Each end of a driverless vehicle wears a pressure-sensitive rubber edge, 34 mm high, that stops it on contact. The edge needs a firm base on the wall, one per end, 120 a year. The end wall is 4 mm steel, 1,420 mm wide, with vertical corners of 70 mm outside radius; the edge runs round both corners and ends on the long sides 185 mm behind the end face. Its self-adhesive foot has a channel 22.4 mm high and 4 mm deep that must be filled. A 4 mm lead leaves the foot 100 mm to the left of the wall's middle. The base must hold when the edge is pressed in at 0.08 m/s, and a damaged edge must come off without harm to the painted wall.

Gluing the edge straight to the paint would ruin the wall at each replacement, so it is glued to a rail. A damaged edge is peeled off the rail, whose screws lie under it. The rail is a 22 x 4 mm strip of 5052 aluminium, which fills the channel and bends cold round the corners. It is laser-cut flat, and its corners are rolled to a 70 mm inside radius to lie on the wall.

Its legs reach 175 mm back, 10 mm less than the edge, so rubber covers the metal ends. Seven M4 screws 200 mm apart hold the front, and one holds each leg. All are countersunk, because a raised head would lift the adhesive foot. A 10 mm hole lets the lead through into the wall.

CAD program (build123d, mm):

```python
"""Bumper rail."""

from build123d import *

BODY_L, BODY_W, CORNER_R = 1800, 1420, 70
CLEAR = {3: 3.4, 4: 4.5, 5: 5.5, 6: 6.6, 8: 9, 10: 11, 12: 13.5, 16: 17.5}  # clearance holes
BUMPER_END = 715
BUMPER_RAIL_T, BUMPER_RAIL_H, BUMPER_SCREWS, BUMPER_LEG_SCREW, BUMPER_LEAD = 4, 22, range(-600, 601, 200), 765, -100
SUNK = {3: (6.72, 1.86, 2), 4: (8.96, 2.48, 2.5), 5: (11.2, 3.1, 3)}


def wrap(inner, outer, reach):
    """Plan of a band round one end of the body, between two distances from the wall's face."""
    with BuildSketch() as plan:
        with Locations((0, -BODY_L / 2)):
            RectangleRounded(BODY_W + 2 * outer, BODY_L + 2 * outer, CORNER_R + outer)
            RectangleRounded(BODY_W + 2 * inner, BODY_L + 2 * inner, CORNER_R + inner, mode=Mode.SUBTRACT)
        with Locations((0, -reach)):
            Rectangle(2 * BODY_W, BODY_L, align=(Align.CENTER, Align.MIN), mode=Mode.INTERSECT)
    return plan.sketch


LEVEL = Plane((0, 0, 0), x_dir=(1, 0, 0), z_dir=(0, -1, 0))  # a plan, for pieces that are drawn facing +z
BUMPER_FIXINGS = [Pos(x, 0, BUMPER_RAIL_T) for x in BUMPER_SCREWS]
BUMPER_FIXINGS += [Pos(side * (BODY_W / 2 + BUMPER_RAIL_T), 0, BUMPER_LEG_SCREW - BODY_L / 2) * Rot(0, side * 90, 0) for side in (-1, 1)]

with BuildPart() as rail:
    extrude(LEVEL * wrap(0, BUMPER_RAIL_T, BODY_L / 2 - BUMPER_END - 10), BUMPER_RAIL_H / 2, both=True)
    with Locations(*BUMPER_FIXINGS):
        CounterSinkHole(CLEAR[4] / 2, SUNK[4][0] / 2, BUMPER_RAIL_T, 90)
    with Locations((BUMPER_LEAD, 0, BUMPER_RAIL_T)):
        Hole(10 / 2, BUMPER_RAIL_T)

result = rail.part
```
